The corners of an aluminium cart deck hit walls and door frames, and this part armours them and gives a rubber bumper a smooth seat. Sizes are from the axis and foot of the upright pole socket in the corner. The socket is 125 mm tall, with outer faces 29 mm from its axis and the outer corner cut off at 45 degrees by 18.2 mm, and its edges rounded to a 3 mm radius. Two hollow deck rails, 57 mm deep with 2.2 mm walls, run from it at right angles, flush with its top and outer faces; their insides cannot be reached. An M8 bolt enters the socket on the diagonal, 13 mm up. The bumper covers the first 56 mm from the corner along each side; the corner is where this part's outer faces would meet, 32 mm from the axis both ways. A laden cart arrives with up to 47 J. It stands in the rain, and we make 400 a year.

The part wraps the socket and reaches along both rails, so it is one 3 mm sheet with two 45 degree bends that follow the cut-off corner. Aluminium avoids a steel sheet on an aluminium frame in the wet, and 5052-H32 folds on a 3 mm inside radius.

Each wing extends 110 mm from the corner. The rails are closed, so it is held by blind rivets, four a wing, at 71 and 95 mm from the corner, beyond the bumper. The holes are 5.6 mm for 4.8 mm rivets, since a welded frame does not come out exact.

The plate is as tall as the socket, 125 mm. Below the rails the wings have nothing to lie on, so their lower edge slopes up, from 72 mm out at the foot to the tip at the rails' underside. A 9 mm hole on the diagonal passes the bolt. Laser cutting and folding suit 400 a year.

CAD program (build123d, mm):

```python
"""Corner plate. Wraps the corner of the deck, about the middle of its pole socket; its two wings are riveted to the rails."""

from math import sqrt
from build123d import *

UNIT_HEIGHT = 243
DECK_TOP = 300
SHEET = 3
M8_HOLE = 9
DECK_DEPTH = DECK_TOP - UNIT_HEIGHT
SOCKET_SIZE = 58
CORNER_INSET = SHEET + SOCKET_SIZE / 2
CORNER_HEIGHT, WING, WING_FOOT, CORNER_CHAMFER = 125, 110, 72, 20
SOCKET_CHAMFER = CORNER_CHAMFER - SHEET * (2 - sqrt(2))
LOCK_HEIGHT = 13
WING_RIVETS, WING_RIVET_DROPS = (71, 95), (13, 40)                  # from the corner, and from the top
RIVET_HEAD_HOLE = 5.6                                               # wide for 4.8 rivets, to meet the welded frame's holes


def folded(middle_line, thickness, plane):
    """The section of a folded sheet, from the corners of its middle line."""
    with BuildSketch(plane) as section:
        with BuildLine():
            FilletPolyline(*middle_line, radius=1.5 * thickness)
        trace(line_width=thickness)
    return section.sketch


middle, tip, foot = CORNER_INSET - SHEET / 2, CORNER_INSET - WING, CORNER_INSET - WING_FOOT
bend = middle - (CORNER_CHAMFER + SOCKET_CHAMFER) / 2
with BuildPart() as plate:
    extrude(folded([(middle, tip), (middle, bend), (bend, middle), (tip, middle)], SHEET, Plane.XY), amount=CORNER_HEIGHT, dir=(0, 0, 1))
    for wing in (Plane.YZ, Plane.XZ):
        with BuildSketch(wing):
            Polygon((tip, 0), (foot, 0), (tip, CORNER_HEIGHT - DECK_DEPTH), align=None)
            with Locations(*[(CORNER_INSET - along, CORNER_HEIGHT - drop) for along in WING_RIVETS for drop in WING_RIVET_DROPS]):
                Circle(RIVET_HEAD_HOLE / 2)
        extrude(amount=CORNER_INSET, both=True, mode=Mode.SUBTRACT)
    with Locations(Plane((0, 0, LOCK_HEIGHT), z_dir=(1, 1, 0))):
        Cylinder(M8_HOLE / 2, 2 * SOCKET_SIZE, mode=Mode.SUBTRACT)

result = plate.part
```
